Please design the shaft that brings the last axis' motion from a mitre gear into its reducer, inside the swivelling housing of the robot's wrist.

Start every measure at the crossing point of the gears' axes. The gear has a 15 mm bore; its hub ends at 46 mm, with a 0.5 mm shim behind. A ball bearing 25 × 47 × 12 sits from 84 to 96 mm and may float in the housing. A second one, 25 × 52 × 15, sits from 121 to 136 mm and is held there. The reducer's input sleeve has a 15.04 mm bore with a keyway, so that it slides onto the shaft; it begins at 140 mm and ends at 180 mm.

Speed is 3,000 rpm and torque up to 22 N m, in both directions. Everything runs in oil. The shaft must end at least 15 mm short of the crossing point. One goes into each of 400 robots a year.

Gear and reducer both ask for 15 mm, while the bearings ask for 25 mm. The shaft is therefore thick in the middle and thin at both ends, turned from 42CrMo4 with ground seats.

A collar of 30 mm diameter fills the 25 mm between the bearings and gives each a shoulder. The floating bearing comes on from the gear's end and has far to travel, so the length before its seat is 24 mm in diameter. It slides over that freely and is pressed only on its own 12 mm. The same step stops the gear's shim at 46.5 mm.

At the other end 34 mm of shaft reach into the reducer's sleeve, from 140 to 174 mm. Both ends have a keyseat for a 5 × 5 × 20 mm key. On the 12 mm left beside it, 22 N m make 65 N/mm². The overall length is 158 mm.

The model, in CadQuery:

```python
"""A6 input shaft. z = 0 is its gear end, 16 mm from the crossing point of the gears' axes; z rises toward the reducer."""

import cadquery as cq

PRESS = 0.012  # k5 seats of bearings and keyed hubs
LEAD_IN = 0.5
KEY = {15: (5, 5, 20, 3)}  # DIN 6885, by shaft: width, height, length, depth
A6_INPUT_SHAFT = [(15 + PRESS, 30.5), (24, 37.5), (25 + PRESS, 12), (30, 25), (25 + PRESS, 15), (15 + PRESS, 38)]


def stepped(steps):
    """(radius, z) along steps of (diameter, length), with a lead-in at each free edge."""
    line, z = [], 0
    for k, (d, length) in enumerate(steps):
        free = [not 0 <= j < len(steps) or d - steps[j][0] > 4 * LEAD_IN for j in (k - 1, k + 1)]
        line += [(d / 2 - LEAD_IN, z), (d / 2, z + LEAD_IN)] if free[0] else [(d / 2, z)]
        z += length
        line += [(d / 2, z - LEAD_IN), (d / 2 - LEAD_IN, z)] if free[1] else [(d / 2, z)]
    return line


def keyseat(shaft, z):
    width, _, length, depth = KEY[shaft]
    return (
        cq.Workplane("YZ", origin=(shaft / 2 - depth, 0, z))
        .slot2D(length, width, 90)
        .extrude(depth + 1)
    )


A6_INPUT_KEYS = [(15, 16), (15, 144)]


def make_a6_input_shaft():
    length = sum(step[1] for step in A6_INPUT_SHAFT)
    shaft = (
        cq.Workplane("XZ")
        .polyline([(0, 0), *stepped(A6_INPUT_SHAFT), (0, length)])
        .close()
        .revolve(360, (0, 0, 0), (0, 1, 0))
    )
    for key in A6_INPUT_KEYS:
        shaft = shaft.cut(keyseat(*key))
    return shaft


result = make_a6_input_shaft()
```
